Please design the cover for the back of the capacitor board, 200,000 a year. Behind it are trimmed lead ends and small chips at up to 13.5 V, and part of that circuit has no fuse: a short there could draw over 100 A. A thin plastic film is later shrunk tightly over everything and must not be pierced.

Datum is the board's centre, X to the right. The board is 63.2 x 12 mm with fully round ends. Leads stand 0.8 mm proud on the centre line, in pairs 5.0 mm apart, centred at X = -12.8, 0, 12.8 and 25.6. Left of X = -21 the wires' joints are already buried in a silicone block 4 mm high, which ends square. Nothing may overhang the board. The depth left behind it is 5 mm. Flame class V-0, air to 55 °C.

The cover has to insulate, and also cushion sharp lead ends under a tight film. A solid sheet would rock on the solder joints, while foam sinks over them. I choose a self-adhesive V-0 foam, cut with a steel-rule die.

It is 4 mm thick, level with the silicone block beside it, so the film crosses no step. That leaves 3.2 mm of foam over the lead ends, before it is compressed.

The length is 52 mm, from the block at X = -21 to X = 31, which is 0.6 mm short of the board's right end. The height is 10.8 mm, again 0.6 mm inside each long edge, so a slightly crooked piece still doesn't overhang.

The corners have a 5 mm radius, which follows the board's round end. I give the left end the same corners: the nearest lead there is on the centre line, more than 5 mm in, so it stays covered, and the piece can go on either way round. No chip may sit in the two small corners that this leaves open beside the block.

The model, in OpenSCAD:

```openscad
// Insulator, from its own centre, which lies at X = 5 on the board; Z = 0 is the adhesive face.

$fn = 96;

STRIP_L = 52;
STRIP_H = 10.8;
STRIP_R = 5;
STRIP_T = 4;

linear_extrude(height = STRIP_T)
    offset(r = STRIP_R)
        square([STRIP_L - 2 * STRIP_R, STRIP_H - 2 * STRIP_R], center = true);
```
